This is the fixed body of a strain wave reducer, and it also carries the 202 internal teeth. Heights count from the motor face. A flexible cup of 200 teeth (14.5° involute, module 0.4, shift 3.5, tips at 82.84 mm, 0.52 mm high) works from -2.5 to 12.5 mm. It enters round, then is lifted 0.37 mm at two places; its plain wall is 81 mm across. The motor adapter has a 90 H7 bore, the fixed link a 113 H7 bore from 12 mm up. Each uses ten M6 screws on a 125 mm circle, alternating at 18°. At 34.5 mm sits a bearing ring, 112 mm outside, bored 90 mm for 3.3 mm, with sixteen M4 screws on 103 mm that reach 8.5 mm down. O-rings of 92 × 1.5 and 107 × 2 mm seal the bearing and motor faces. Repeated torque is 433 N m and tilting moment 313 N m. Grease must stay in. 3,000 are needed a year.

The teeth must run true to the bearing, so one piece carries both. Pearlitic ductile iron casts to this shape and gives a wearing surface for teeth; 3,000 a year pay for a pattern.

The 89.99 mm spigot, the bearing seat and the tooth bore are ground in one holding. The ring's tips lie at 82.88 mm, so the round cup slides through with 0.04 mm to spare. Each of the 202 spaces is the cup's tooth as lifted, plus 0.012 mm of play, with eased tips. The roots reach 83.9 mm, and the neck above is 86 mm, which lets a broach pass right through.

The teeth are 13.5 mm wide. Behind them a 95 mm chamber holds grease and still leaves 8.5 mm of wall. The flange is 138 × 12 mm, with ten plain and ten tapped holes. The M4 threads are 10 mm deep for the 8.5 mm of screw. Face grooves 1.15 and 1.5 mm deep squeeze the two O-rings by about a quarter.

The part in build123d (millimetres):

```python
"""Housing. Flanged housing with the circular spline cut into it. Origin: the motor face."""

import math
from build123d import *

MOTOR_FACE_Z = 5
SEAT_Z = 39.5  # the bearing sits on the housing
EDGE = 0.5  # chamfer of outer edges and lead-ins
BREAK = 0.3  # chamfer of small edges
PILOT_PLAY, PILOT_ROOT_R = 0.01, 0.3  # ground spigots in ground bores centre the cup and the bearing on the ring's teeth
CUP_TEETH, RING_TEETH = 200, 202
MODULE, PRESSURE_ANGLE, SHIFT = 0.4, 14.5, 3.5
TOOTH_H = 0.52
WAVE = 0.37  # the rim rises so far at two places and falls as far between; just under a module, so that the flanks stay close all through the mesh
FLANK_PLAY = 0.012  # room for the grease film; cup, ring and cam are matched as a set
TIP_PLAY = 0.04  # the cup, still round, slides freely through the ring's tips
TIP_RELIEF, TIP_RELIEF_H = 0.08, 0.22  # the ring's tips are eased, so that teeth come and go without load
REFERENCE_R = MODULE * CUP_TEETH / 2
CUP_ROOT_R = REFERENCE_R + MODULE * (SHIFT - 1.25)
CUP_TIP_D = 2 * (CUP_ROOT_R + TOOTH_H)
RING_TIP_D = CUP_TIP_D + TIP_PLAY
FLANGE_D, FLANGE_T, FLANGE_EDGE = 138, 12, 0.7
FLANGE_PCD, FLANGE_HOLES, FLANGE_HOLE_D, FLANGE_THREAD = 125, 10, 6.6, 6
PILOT_D, PILOT_H = 113, 5  # h7, centres the unit in the fixed link
BARREL_D = 112
BARREL_H = SEAT_Z - MOTOR_FACE_Z
MOTOR_PILOT_D, MOTOR_PILOT_H = 90, 3  # h7, centres the motor adapter
SPIGOT_D, SPIGOT_H = 90, 3  # centres the bearing
NECK_D = 86  # bore round the cup's closed end
RING_TEETH_W = 13.5
CHAMBER_D, CHAMBER_H, CHAMBER_R = 95, 12.5, 2  # grease chamber behind the teeth
CHAMBER_Z = RING_TEETH_W - MOTOR_PILOT_H
FLANGE_ANGLE = 7.4  # first tapped hole
RIM_PCD = 103
RIM_THREAD = 4
MAIN_SCREWS = 16
MAIN_THREAD_DEPTH, MAIN_DRILL_DEPTH = 10, 12.5
MAIN_ANGLE = -7.3
JOINT_GROOVE = (93.5, 2, 1.15)
MOTOR_GROOVE = (111, 2.7, 1.5)
PITCH = {4: 0.7, 6: 1, 8: 1.25, 10: 1.5}  # metric coarse threads
MOUTH = 0.3  # countersink at the mouth of a hole, a side


def polar(r, angle):
    return r * math.cos(math.radians(angle)), r * math.sin(math.radians(angle))


def section(*corners):
    """Half section of a turned piece, from corners (diameter, z), or (diameter, z, chamfer), or (diameter, z, -radius)."""
    with BuildSketch(Plane.XZ) as sketch:
        Polygon(*[(d / 2, z) for d, z, *_ in corners], align=None)
        for d, z, *edge in corners:
            if edge:
                corner = sketch.vertices().sort_by_distance((d / 2, z, 0))[0]
                chamfer(corner, edge[0]) if edge[0] > 0 else fillet(corner, -edge[0])
    return sketch.sketch


def underside(z):
    return Plane((0, 0, z), x_dir=(1, 0, 0), z_dir=(0, 0, -1))


def face_groove(groove, z):
    """Section of an O-ring groove in the face at z; it reaches its depth to both sides."""
    d, width, depth = groove
    return section((d - width, z - depth), (d + width, z - depth), (d + width, z + depth), (d - width, z + depth))


def flank_lean(r):
    """The pressure angle of the cup's involute at the radius r, in radians."""
    return math.acos(REFERENCE_R * math.cos(math.radians(PRESSURE_ANGLE)) / r)


def half_tooth(r):
    """Half the thickness of the cup's tooth at the radius r, at its crown."""
    hob, lean = math.radians(PRESSURE_ANGLE), flank_lean(r)
    return r * ((math.pi / 2 + 2 * SHIFT * math.tan(hob)) / CUP_TEETH + math.tan(hob) - hob - math.tan(lean) + lean)


def ring_flank(parts=2):
    """Points (radius, angle) of the side of a space in the ring: the cup's own tooth as the cam lifts it, with play and eased tips."""
    eased = [(TIP_RELIEF_H * k / parts, TIP_RELIEF * (1 - k / parts) ** 2) for k in range(parts)]
    working = [(TIP_RELIEF_H + (TOOTH_H - TIP_RELIEF_H) * k / parts, 0) for k in range(parts + 1)]
    levels = [(RING_TIP_D / 2 + h, relief) for h, relief in eased + working]
    return [(r, math.degrees((half_tooth(r - WAVE) + FLANK_PLAY / 2 + relief) / r)) for r, relief in levels]


def toothed(teeth, side):
    """A disc with so many teeth of that flank."""
    rise, fall = [polar(r, -a) for r, a in side], [polar(r, a) for r, a in side[::-1]]
    with BuildLine() as tooth:
        for arc in (rise[:3], rise[2:], fall[:3], fall[2:]):
            ThreePointArc(*arc)
        Line(rise[-1], fall[0])
        Line(fall[-1], polar(side[0][0], 360 / teeth - side[0][1]))
    return Face(Wire([edge.rotate(Axis.Z, 360 * k / teeth) for k in range(teeth) for edge in tooth.edges()]))


top, step = BARREL_H + SPIGOT_H, FLANGE_T + PILOT_H
spigot = SPIGOT_D - PILOT_PLAY
with BuildPart() as housing:
    revolve(section(
        (RING_TIP_D, -MOTOR_PILOT_H, BREAK), (MOTOR_PILOT_D, -MOTOR_PILOT_H, EDGE), (MOTOR_PILOT_D, 0), (FLANGE_D, 0, FLANGE_EDGE),
        (FLANGE_D, FLANGE_T, FLANGE_EDGE), (PILOT_D, FLANGE_T), (PILOT_D, step - EDGE), (BARREL_D, step), (BARREL_D, BARREL_H, BREAK),
        (spigot, BARREL_H, -PILOT_ROOT_R), (spigot, top, BREAK), (NECK_D, top, EDGE), (NECK_D, CHAMBER_Z + CHAMBER_H),
        (CHAMBER_D, CHAMBER_Z + CHAMBER_H, -CHAMBER_R), (CHAMBER_D, CHAMBER_Z, -CHAMBER_R), (RING_TIP_D, CHAMBER_Z, BREAK)), Axis.Z)
    revolve(face_groove(JOINT_GROOVE, BARREL_H), Axis.Z, mode=Mode.SUBTRACT)
    revolve(face_groove(MOTOR_GROOVE, 0), Axis.Z, mode=Mode.SUBTRACT)
    for face in (Plane.XY.offset(FLANGE_T), underside(0)):
        first = FLANGE_ANGLE * face.z_dir.Z
        for d, start in ((FLANGE_THREAD, first), (FLANGE_HOLE_D, first + 180 / FLANGE_HOLES)):
            with Locations(face), PolarLocations(FLANGE_PCD / 2, FLANGE_HOLES, start):
                CounterSinkHole(d / 2, d / 2 + MOUTH, FLANGE_T / 2, 90)
    core = RIM_THREAD - PITCH[RIM_THREAD]
    with Locations((0, 0, BARREL_H)), PolarLocations(RIM_PCD / 2, MAIN_SCREWS, MAIN_ANGLE):
        CounterSinkHole(RIM_THREAD / 2, RIM_THREAD / 2 + MOUTH, MAIN_THREAD_DEPTH, 90)
        Hole(core / 2, MAIN_DRILL_DEPTH)
    extrude(Pos(0, 0, -MOTOR_PILOT_H) * toothed(RING_TEETH, ring_flank()), RING_TEETH_W, (0, 0, 1), mode=Mode.SUBTRACT)

result = housing.part
```
